The cap of a carrying frame's right upright turns the lifting cord forward to the boom. Datum: middle of the upright's top; x forward, z up.

- **Upright:** 15 mm square tube, 11 mm bore. A 6.94 mm bolt sleeve crosses it fore and aft at z −8, from x −7.5 to 10.5. A block round it ends at z −16.
- **Cross tube:** 15 mm square, 1 mm wall, centred at x 3, z 28. It runs inward from 10 mm beside the datum.
- **Cord:** 2.5 mm, rising at x −14.25, over a 24 mm sheave, 6.6 mm wide, that carries it at 10.25 mm radius. The sheave's 5 mm pin has 20.3 mm between head and clip.
- **Sheath:** 5 mm outside; takes over the cord and leaves 1 forward, 0.4 outward, 0.15 down. It may bend to 20 mm radius.

Shock tension is 356 N, at which the reel's clutch slips (6.5 N m, with the cord at 18.25 mm radius), and the sheath pushes back as hard. Indoors; 50 a year.

The sheath should start in line with the sheave, so that the cord rubs on nothing but sheave and liner. It then has to bend 23° to face the boom. A drill can't make that curved passage, so I print the head in PA12 powder, which also needs no mould.

The sheave's centre is at x −4, 10.25 mm ahead of the rising cord, and z 15. Its slot opens to the rear, where cord and sheave go in. The cord's turn loads the pin with 356 × √2 = 503 N. Two cheeks of 6.4 mm on a 5 mm pin take that at 7.9 MPa.

The sheath butts on a ledge round a 3.3 mm throat. About 11 mm² carries 356 N, or 32 MPa, which needs a proof load.

A skirt and a plug locate the head on the upright, and a 12.7 mm square spigot fits inside the cross tube. The bolt sleeve pins skirt and plug.

CAD program (CadQuery, mm):

```python
"""Right head."""

import math
import cadquery as cq

X = cq.Vector(1, 0, 0)
POST_Y = 62
UPRIGHT = 15
UPRIGHT_WALL = 2
UPRIGHT_TOP = 749
ROOT_LIP = 3
HEAD_BOLT = (POST_Y, 741)  # y and z from the whole frame's origin, like UPRIGHT_TOP; only HEAD_BOLT's z is used here
BOLT_SLEEVE_HOLE = 7
SHEAVE_D = 24
SHEAVE_ROOT = 18
SHEAVE_SLOT = 7
CHEEKS = 20
PIN_D = 5
CORD_D, SHEATH_D = 2.5, 5
SHEAVE_R = (SHEAVE_ROOT + CORD_D) / 2
HEAD_HEIGHT, HEAD_SKIRT, HEAD_SHEAVE, TOP_BAR = 41, 15, (-4, 15), (3, 28)
TOP_BAR_WALL, CORD_HOLE = 1, 3.3
OUTLET_WAY, OUTLET_LENGTH = cq.Vector(1, -0.4, -0.15).normalized(), 7.5
OUTLET_SEAT, OUTLET_BEND, OUTLET_THROAT = 7, 20, CORD_HOLE  # the sheath's seat, and the radius that it bends on


def block(x0, x1, y0, y1, z0, z1):
    return cq.Workplane().box(x1 - x0, y1 - y0, z1 - z0, centered=False).translate((x0, y0, z0))


def boss(at, way, d, length):
    return cq.Workplane(cq.Plane(origin=at, normal=way)).circle(d / 2).extrude(length)


def sink(at, way, d, depth):
    """A 90 degree countersink or lead-in, d across at its mouth."""
    return cq.Workplane(obj=cq.Solid.makeCone(d / 2, d / 2 - depth, depth, at, way))


HEAD_SEAT, OUTLET_ANGLE = cq.Vector(OUTLET_SEAT, 0, HEAD_SHEAVE[1] + SHEAVE_R), math.degrees(X.getAngle(OUTLET_WAY))
OUTLET_REACH = OUTLET_BEND * math.tan(math.radians(OUTLET_ANGLE / 2))
HEAD_OUTLET = HEAD_SEAT + (X + OUTLET_WAY) * OUTLET_REACH  # where the bend ends


def make_right_head():
    """The origin is the middle of the upright's top. The sheath's seat is in line with the sheave, so the cord touches only the sheave and the sheath's liner."""
    half, cheek, (x, z) = UPRIGHT / 2, CHEEKS / 2, HEAD_SHEAVE
    plug, spigot = half - UPRIGHT_WALL - 0.25, half - TOP_BAR_WALL - 0.15
    pivot = X.cross(OUTLET_WAY).normalized()

    head = (
        block(-half, half + ROOT_LIP, -cheek, cheek, -HEAD_SKIRT, HEAD_HEIGHT)
        .edges("|Y and >Z")
        .fillet(3)
        .union(cq.Workplane("XZ").center(x, z).circle(9).extrude(cheek, both=True))
        .union(boss(HEAD_OUTLET - OUTLET_WAY * (2 * OUTLET_REACH), OUTLET_WAY, 9, OUTLET_LENGTH + 2 * OUTLET_REACH))
        .cut(block(-half, half, -half - 0.25, half + 0.25, -HEAD_SKIRT, 0))
        .union(block(-plug, plug, -plug, plug, -HEAD_SKIRT - 8, 0))
        .union(block(TOP_BAR[0] - spigot, TOP_BAR[0] + spigot, cheek, cheek + 12, TOP_BAR[1] - spigot, TOP_BAR[1] + spigot))
    )

    sheave_slot = (
        cq.Workplane("XZ")
        .center(x - 10, z)
        .slot2D(20 + SHEAVE_D + 1.2, SHEAVE_D + 1.2)
        .extrude(SHEAVE_SLOT / 2 + 0.1, both=True)
    )
    pin_hole = cq.Workplane("XZ").center(x, z).circle((PIN_D + 0.25) / 2).extrude(60, both=True)
    bolt_hole = (
        cq.Workplane("YZ")
        .center(0, HEAD_BOLT[1] - UPRIGHT_TOP)
        .circle((BOLT_SLEEVE_HOLE + 0.3) / 2)
        .extrude(60, both=True)
    )
    bend = (
        cq.Workplane(cq.Plane(origin=HEAD_SEAT, xDir=pivot, normal=X))
        .circle(SHEATH_D / 2 + 0.15)
        .revolve(OUTLET_ANGLE, (0, -OUTLET_BEND, 0), (1, -OUTLET_BEND, 0))
    )

    return (
        head.cut(sheave_slot)
        .cut(pin_hole)
        .cut(bolt_hole)
        .cut(boss(HEAD_SEAT, X * -1, OUTLET_THROAT, OUTLET_SEAT - x))
        .cut(bend)
        .cut(boss(HEAD_OUTLET, OUTLET_WAY, SHEATH_D + 0.3, OUTLET_LENGTH))
        .cut(sink(HEAD_OUTLET + OUTLET_WAY * OUTLET_LENGTH, OUTLET_WAY * -1, SHEATH_D + 2, 1))
    )


result = make_right_head()
```
